- Holds an 11 kg battery down in a robot's base, and serves as the handle that draws it out to the left.
- Datum: the middle of the pack's underside, y to the right. The pack is 156 x 300 (y) x 130 mm.
- On top, in the middle, lies a foam pad 8 mm thick, 50 mm wide and 260 mm long (y), which works at about a third of squeeze.
- Left: a steel floor level with the underside, and under it two M6 nuts at y = -168, 36 mm apart. Their threads run from 5 to 10 mm below the underside.
- Right: an upright steel lip from y = 182 to 184, with a slot 42 mm wide, 7 to 12 mm above the underside. No tool reaches this side.
- Battery poles begin 52 mm from the strap's centre line.
- Knocks lift the pack with 216 N net.
- Yearly need: 20.

Only the left side can be reached, so the right end has to hook in by itself. I bend one strip of 2 mm S235, 60 mm wide, to a hat: a flat foot with two 6.6 mm holes on the left, and a tongue on the right.

The legs stand 301 mm apart inside, 0.5 mm clear of the pack at each end. The top's underside lies 135.5 mm up, which squeezes the pad by 2.5 mm.

The tongue is narrowed to 40 mm where it enters the slot, and reaches 16 mm past the lip, where 30 mm are free. It bears on the slot's upper edge. The top is the weakest place: 216 N spread over the pad's 260 mm, on a span of 301 mm, give 9.2 N m on a section of 60 x 2 mm, or about 230 MPa of the steel's 235. That leaves next to nothing in hand, so the knock is to be tested.

With two screws out, a pull to the left frees the tongue, and the right leg pushes the pack out.

A flat tongue doesn't hook in by itself. Until the pad is squeezed the strap rides 2.5 mm higher, so a flat tongue lies 12.5 to 14.5 mm up and strikes the lip above the slot, where no hand can press it down. I therefore slope the tongue's last 14 mm down by 4 mm. The tip enters 8.5 to 10.5 mm up, 1.5 mm clear of the slot's upper and lower edges, which leaves room for the spread of foam and folds, and draws the strap down as the pack is pushed home.

The bent strip alone gives fingers no hold: its legs lie 0.5 mm off the pack, and its foot lies flat on the floor. So a sewn loop of polyester webbing, 15 mm wide and 1.5 mm thick, goes round the top, in the 20 mm between the pad and the left leg. It slips on over the foot before the strap is set on the pack. At 250 mm round it takes four fingers, yet is too short to reach the drive wheel.

The model, in build123d, shows the bent strip without its webbing loop:

```python
"""Battery strap. Screwed down on the left, hooked in on the right"""

from build123d import *

CLEAR = {3: 3.4, 4: 4.5, 5: 5.5, 6: 6.6, 8: 9}  # ISO 273 medium


def grid(along, across, at=(0, 0)):
    """The corners of a rectangle of holes, or a pair if one pitch is 0."""
    return [(at[0] + x, at[1] + y) for x in sorted({-along / 2, along / 2}) for y in sorted({-across / 2, across / 2})]


THIN_T = 2
BATTERY_W = 300
BATTERY_H = 130
STRAP_W, PAD_T, PAD_SQUEEZE = 60, 8, 2.5
STRAP_SCREWS = grid(36, 336)
TONGUE_W, TONGUE_Z, KEEPER_Y = 40, 12, 182  # the strap's right end hooks into the tray
TIP_L, TIP_DROP = 14, 4  # the tongue's tip slopes down to find the slot while the strap still rides high on its pad
FIT_GAP = 0.5
FOOT_T = 8


def block(x, y, z, r=0, mode=Mode.ADD, plane=Plane.XY):
    """A pad or pocket between two x, two y and two z; one number is a centred width. r rounds its upright edges."""
    (x0, x1), (y0, y1), (z0, z1) = (span if isinstance(span, tuple) else (-span / 2, span / 2) for span in (x, y, z))
    with BuildSketch(plane.offset(z0)) as outline:
        with Locations(((x0 + x1) / 2, (y0 + y1) / 2)):
            RectangleRounded(x1 - x0, y1 - y0, r) if r else Rectangle(x1 - x0, y1 - y0)
    extrude(outline.sketch, z1 - z0, dir=plane.z_dir, mode=mode)


def pocket(x, y, z, r=0, plane=Plane.XY):
    block(x, y, z, r, Mode.SUBTRACT, plane)


def bosses(points, d, z0, z1, plane=Plane.XY, mode=Mode.ADD):
    with BuildSketch(plane.offset(z0)) as circles:
        with Locations(*points):
            Circle(d / 2)
    extrude(circles.sketch, z1 - z0, dir=plane.z_dir, mode=mode)


def holes(points, d, z0=0, z1=FOOT_T, plane=Plane.XY):
    bosses(points, d, z0, z1, plane, Mode.SUBTRACT)


def folded(corners, t, width, plane, r=None):
    """Sheet whose middle runs through the corners in that plane. The inside radius is one thickness unless r is given."""
    start, end = width if isinstance(width, tuple) else (-width / 2, width / 2)
    with BuildSketch(plane.offset(start)) as section:
        with BuildLine():
            FilletPolyline(*corners, radius=(r or t) + t / 2)
        trace(line_width=t)
    extrude(section.sketch, end - start, dir=plane.z_dir)


t = THIN_T / 2
y, top, hook = BATTERY_W / 2 + FIT_GAP + t, BATTERY_H + PAD_T - PAD_SQUEEZE + t, TONGUE_Z - t
bend = KEEPER_Y + 2 * THIN_T  # just past the lip, which the flat of the tongue bears on
# The handle, a sewn webbing loop round the top's left end, isn't drawn
with BuildPart() as strap:
    folded([(-KEEPER_Y, t), (-y, t), (-y, top), (y, top), (y, hook), (bend, hook), (bend + TIP_L, hook - TIP_DROP)], THIN_T, STRAP_W, Plane.YZ)
    for x in ((-STRAP_W, -TONGUE_W / 2), (TONGUE_W / 2, STRAP_W)):
        pocket(x, (KEEPER_Y - FIT_GAP, BATTERY_W), (0, 25))
    holes(STRAP_SCREWS[::2], CLEAR[6])

result = strap.part
```
